- Holds one of the two upper ends of a tubular landing leg under the body of a 40 kg spraying drone; the leg must come off with hand tools.
- Above: the underside of a 3 mm laminate plate (datum z = 0). On the leg's axis a metal post stands on the plate, with an M6 thread that opens downward.
- Below: an upright round tube, 20 mm outside, with its end at z = -7 and a 4.5 mm cross hole, running sideways, at z = -32.
- Room: at the rear sockets a battery tray's edge lies 15 mm inboard of the axis, and its upright wall 27 mm. At the front ones a pump cover lies 20 mm inboard, and a canopy bracket begins 23 mm ahead of the axis. Otherwise there is space fore and aft.
- Load: a hard landing puts 298 N on the skid, 166 mm behind and 83 mm outside the axis, which bends the socket with 55 N m.
- Mud, pesticide and washing.
- Quantity: 800 a year.

The 55 N m comes mostly from the fore-and-aft lever, and that is also the direction with more room. So the flange is 44 mm long but only 28 mm wide, which keeps it 1 mm clear of the battery tray and of the canopy bracket.

Four M4 threads, 32 mm apart lengthwise, pull the 7 mm flange against the plate. An M6 bolt through the middle goes into the post above, so the laminate doesn't take the bending alone.

The boss is 26 mm across and 47 mm long overall. Its bore is 20.2 mm, an easy sliding fit, and grips the tube over 40 mm with a 2.9 mm wall. The bore's floor stops the tube and seats the M6 head inside it. One M4 bolt through the cross hole holds this end of the leg, so a bent leg comes off without touching the flange. The battery tray and the pump cover must come off first: the bolt's head is inboard, where they leave at most 14 mm beside the boss, too few to draw out a bolt that spans 26 mm. Turning the bolt round won't do at the front: it is 35 mm long to take its locknut, so its end would lie 22 mm inboard of the axis, and the pump cover, 20 mm inboard, couldn't be lowered past it.

It is milled from 6061-T6 and anodised. The bore has a 0.6 mm lead-in.

The part in build123d (millimetres):

```python
"""Leg socket."""

import math
from build123d import *

M4_FREE = 4.5
M6_FREE = 6.6
LEAD_IN = 0.6
LEG_D = 20
LEG_FLANGE, LEG_SCREWS, LEG_BOSS, LEG_SOCKET_H, LEG_SEAT, LEG_BOLT_Z = (28, 44, 7), (16, 32), 26, 47, 7, 32
LEG_BORE = LEG_D + 0.2
DOWN = (Align.CENTER, Align.CENTER, Align.MAX)


def grid(pitch, y=0):
    return [(a * pitch[0] / 2, y + b * pitch[1] / 2) for b in (-1, 1) for a in (-1, 1)]


def corners(outline):
    """A turned outline with its chamfers drawn out."""
    points = []
    for before, p, after in zip(outline[-1:] + outline, outline, outline[1:] + outline[:1]):
        here = Vector(p[:2])
        points += [tuple(here + (Vector(q[:2]) - here).normalized() * p[2])[:2] for q in (before, after)] if len(p) > 2 else [p]
    return points


def half_section(outline, along_x=False):
    with BuildSketch(Plane.XY if along_x else Plane.XZ) as sketch:
        Polygon(*[p[::-1] if along_x else p for p in corners(outline)], align=None)
    return sketch.sketch


def bored(d, mouth, floor, lead_in):
    """The outline of a bore's room, chamfered at its mouth."""
    return [(0, mouth), (d / 2 + lead_in, mouth), (d / 2, mouth + math.copysign(lead_in, floor - mouth)), (d / 2, floor), (0, floor)]


with BuildPart() as socket:
    with BuildSketch():
        RectangleRounded(*LEG_FLANGE[:2], 5)
        with Locations(*grid(LEG_SCREWS)):
            Circle(2, mode=Mode.SUBTRACT)
    extrude(amount=-LEG_FLANGE[2])
    Cylinder(LEG_BOSS / 2, LEG_SOCKET_H, align=DOWN)
    Hole(M6_FREE / 2, LEG_SEAT)
    revolve(half_section(bored(LEG_BORE, -LEG_SOCKET_H, -LEG_SEAT, LEAD_IN)), Axis.Z, mode=Mode.SUBTRACT)
    with Locations((0, 0, -LEG_BOLT_Z)):
        Cylinder(M4_FREE / 2, LEG_BOSS + 2, rotation=(0, 90, 0), mode=Mode.SUBTRACT)

result = socket.part
```
